- Base of a small four-rotor camera craft; everything bolts to it. Datum: its centre, x to the tail, y to the right.
- Motors on top at (±47.6, ±64.3): M2 screws from below on a 9 or 12 mm circle; a shaft clip needs a 4 mm hole.
- A duct stands round each motor, with an 82 mm exit to keep open. M2 screws from below at (±73.5, ±99.3) and (±4.1, ±64.3).
- Four posts, M3 from below, at (±46.25, ±14.25).
- Boards at the centre: 30.5 mm square M3, 20 mm square M2. Radios are stuck down behind them.
- Loads: 5 N up at each motor; 20 N up at any outer duct screw, without lasting bend.
- As light as cost allows; dry use; 300 a year.

The plate is a 101 × 37 mm deck with four struts running out through the motor pads to the outer duct screws. A 4 mm brace along each side ties two pads together and carries the inner duct screws.

It is routed from 3 mm aluminium. To save mass the front of the deck has windows. The rear keeps a 0.8 mm skin under the radios, and the 8 mm struts get channels 5 mm wide and 2.2 mm deep. All hollows open downward, so one set-up, face down, cuts everything.

The worst section is a channelled strut 45 mm from the centre. The outer screw is 123.5 mm out, so 20 N × 78.5 mm / 5.6 mm³ = 280 MPa, ignoring the brace. That calls for 7075-T6, which yields near 500 MPa. The struts' roots stay solid. Motor slots 2.2 mm wide take both screw circles.

The model, in CadQuery:

```python
"""Bottom plate."""

from math import copysign, cos, dist, radians, sin, tan
import cadquery as cq

MOTOR_DIAGONAL = 160
ARM_ANGLE = 53.5  # from the long axis
MOTOR_R = MOTOR_DIAGONAL / 2
MOTOR_X = MOTOR_R * cos(radians(ARM_ANGLE))
MOTOR_Y = MOTOR_R * sin(radians(ARM_ANGLE))
POST_PITCH_X, POST_PITCH_Y = 92.5, 28.5
POST_X, POST_Y = POST_PITCH_X / 2, POST_PITCH_Y / 2
M2_CLEAR, M3_CLEAR = 2.2, 3.2
BOTTOM_T = 3
DECK_CORNER_R = 4.25  # the deck's outline is a plain rectangle
INNER_STRUT_W, OUTER_STRUT_W, BRACE_W = 8, 5.5, 4
PAD_D = 16
PAD_HOLE_D = 4  # clears the clip on the motor's shaft
MOTOR_PCD_SMALL, MOTOR_PCD_LARGE = 9, 12  # the M2 patterns of 1404 to 1507 motors
MOTOR_SLOTS, MOTOR_SLOT_ANGLE = 4, 45  # from the strut
STACK_SMALL = 20  # 20 x 20 flight controller pattern, M2
STACK_LARGE = 30.5  # 30.5 x 30.5 flight controller pattern, M3
WEB_FILLET, FORK_R = 3, 3.5
LUG_REACH = 43.5  # from the motor's axis to the duct screws
BRACE_PAD_W = 5.5  # the brace widens between the ducts, where each has its second screw
RELIEF, RELIEF_R = ((6, 1), (48, 1), (48, 8), (40, 16), (20, 16)), 2.5
SKIN_T = 0.8
CHANNEL_W, CHANNEL_FROM, CHANNEL_TO = 5, 45, 68  # from the frame's middle; the struts' roots stay solid
ARM_ANGLES = (ARM_ANGLE - 180, -ARM_ANGLE, ARM_ANGLE, 180 - ARM_ANGLE)  # front left, rear left, rear right, front right
SIDES = (-1, 1)
POSTS = [(sx * POST_X, sy * POST_Y) for sx in SIDES for sy in SIDES]


def polar(radius, angle):
    return radius * cos(radians(angle)), radius * sin(radians(angle))


MOTORS = [polar(MOTOR_R, a) for a in ARM_ANGLES]
OUTER_LUGS = [polar(MOTOR_R + LUG_REACH, a) for a in ARM_ANGLES]
BRACE_LUGS = [(x - copysign(LUG_REACH, x), y) for x, y in MOTORS]
LUGS = OUTER_LUGS + BRACE_LUGS

deck_half_w = POST_Y + DECK_CORNER_R


def strut_edge(y, side):
    """Where a flank of the rear right inner strut crosses y."""
    return y / tan(radians(ARM_ANGLE)) + side * INNER_STRUT_W / 2 / sin(radians(ARM_ANGLE)), y


def at_web(edge):
    """Whether an upright edge is an inner corner at a pad or at a strut's root."""
    c = edge.Center()
    p = (abs(c.x), abs(c.y))
    on_pad = abs(dist(p, MOTORS[2]) - PAD_D / 2) < 0.01
    return on_pad or dist(p, strut_edge(deck_half_w, 1)) < 0.01


def at_brace_pad(edge):
    """Whether an upright edge is an inner corner between a brace and its pad."""
    c = edge.Center()
    return abs(c.x) < 2 * BRACE_PAD_W and abs(abs(abs(c.y) - MOTOR_Y) - BRACE_W / 2) < 0.01


# Deck, inner struts, and the side braces that close the bays
plate = (
    cq.Workplane("XY")
    .rect(2 * (POST_X + DECK_CORNER_R), 2 * deck_half_w)
    .extrude(BOTTOM_T)
    .edges("|Z")
    .fillet(DECK_CORNER_R)
)
brace_y = MOTOR_Y + BRACE_W / 2
flank = [strut_edge(0, 1), strut_edge(MOTOR_Y, 1), (MOTOR_X, brace_y)]
web = (
    cq.Workplane("XY")
    .polyline(flank + [(-x, y) for x, y in reversed(flank)])
    .close()
    .extrude(BOTTOM_T)
    .mirror("XZ", union=True)
)
plate = plate.union(web)

# Pads and outer struts
arm = (
    cq.Workplane("XY")
    .center(MOTOR_R, 0)
    .circle(PAD_D / 2)
    .extrude(BOTTOM_T)
    .center(LUG_REACH / 2, 0)
    .slot2D(LUG_REACH + OUTER_STRUT_W, OUTER_STRUT_W)
    .extrude(BOTTOM_T)
)
for angle in ARM_ANGLES:
    plate = plate.union(arm.rotate((0, 0, 0), (0, 0, 1), angle))
plate = plate.edges("|Z").filter(at_web).fillet(WEB_FILLET)

# Bays
(x0, y0), (x1, y1) = strut_edge(deck_half_w, -1), strut_edge(MOTOR_Y - BRACE_W / 2, -1)
bays = (
    cq.Workplane("XY")
    .polyline([(x0, y0), (x1, y1), (-x1, y1), (-x0, y0)])
    .close()
    .extrude(BOTTOM_T)
    .edges("|Z")
    .fillet(FORK_R)
    .mirror("XZ", union=True)
)
plate = plate.cut(bays)

# Pads on the braces
brace_pads = (
    cq.Workplane("XY")
    .pushPoints([(0, s * MOTOR_Y) for s in SIDES])
    .slot2D(2 * abs(BRACE_LUGS[2][0]) + BRACE_PAD_W, BRACE_PAD_W)
    .extrude(BOTTOM_T)
)
plate = plate.union(brace_pads).edges("|Z").filter(at_brace_pad).fillet(WEB_FILLET)

# Windows at the front, hollows under the rear and the struts
for sx, depth in ((-1, BOTTOM_T), (1, BOTTOM_T - SKIN_T)):
    relief = (
        cq.Workplane("XY")
        .polyline([(sx * x, sx * y) for x, y in RELIEF])
        .close()
        .extrude(depth)
        .edges("|Z")
        .fillet(RELIEF_R)
        .mirror("XZ", union=True)
    )
    plate = plate.cut(relief)

channel = (
    cq.Workplane("XY")
    .center((CHANNEL_FROM + CHANNEL_TO) / 2, 0)
    .slot2D(CHANNEL_TO - CHANNEL_FROM + CHANNEL_W, CHANNEL_W)
    .extrude(BOTTOM_T - SKIN_T)
)
motor_holes = (
    cq.Workplane("XY")
    .center(MOTOR_R, 0)
    .circle(PAD_HOLE_D / 2)
    .polarArray((MOTOR_PCD_SMALL + MOTOR_PCD_LARGE) / 4, MOTOR_SLOT_ANGLE, 360, MOTOR_SLOTS)
    .slot2D((MOTOR_PCD_LARGE - MOTOR_PCD_SMALL) / 2 + M2_CLEAR, M2_CLEAR)
    .extrude(BOTTOM_T)
)
for angle in ARM_ANGLES:
    plate = plate.cut(channel.rotate((0, 0, 0), (0, 0, 1), angle))
    plate = plate.cut(motor_holes.rotate((0, 0, 0), (0, 0, 1), angle))

# Screw holes
plate = plate.cut(cq.Workplane("XY").pushPoints(LUGS).circle(M2_CLEAR / 2).extrude(BOTTOM_T))
plate = plate.cut(cq.Workplane("XY").pushPoints(POSTS).circle(M3_CLEAR / 2).extrude(BOTTOM_T))
for pitch, clear in ((STACK_LARGE, M3_CLEAR), (STACK_SMALL, M2_CLEAR)):
    plate = plate.cut(cq.Workplane("XY").rarray(pitch, pitch, 2, 2).circle(clear / 2).extrude(BOTTOM_T))

result = plate
```
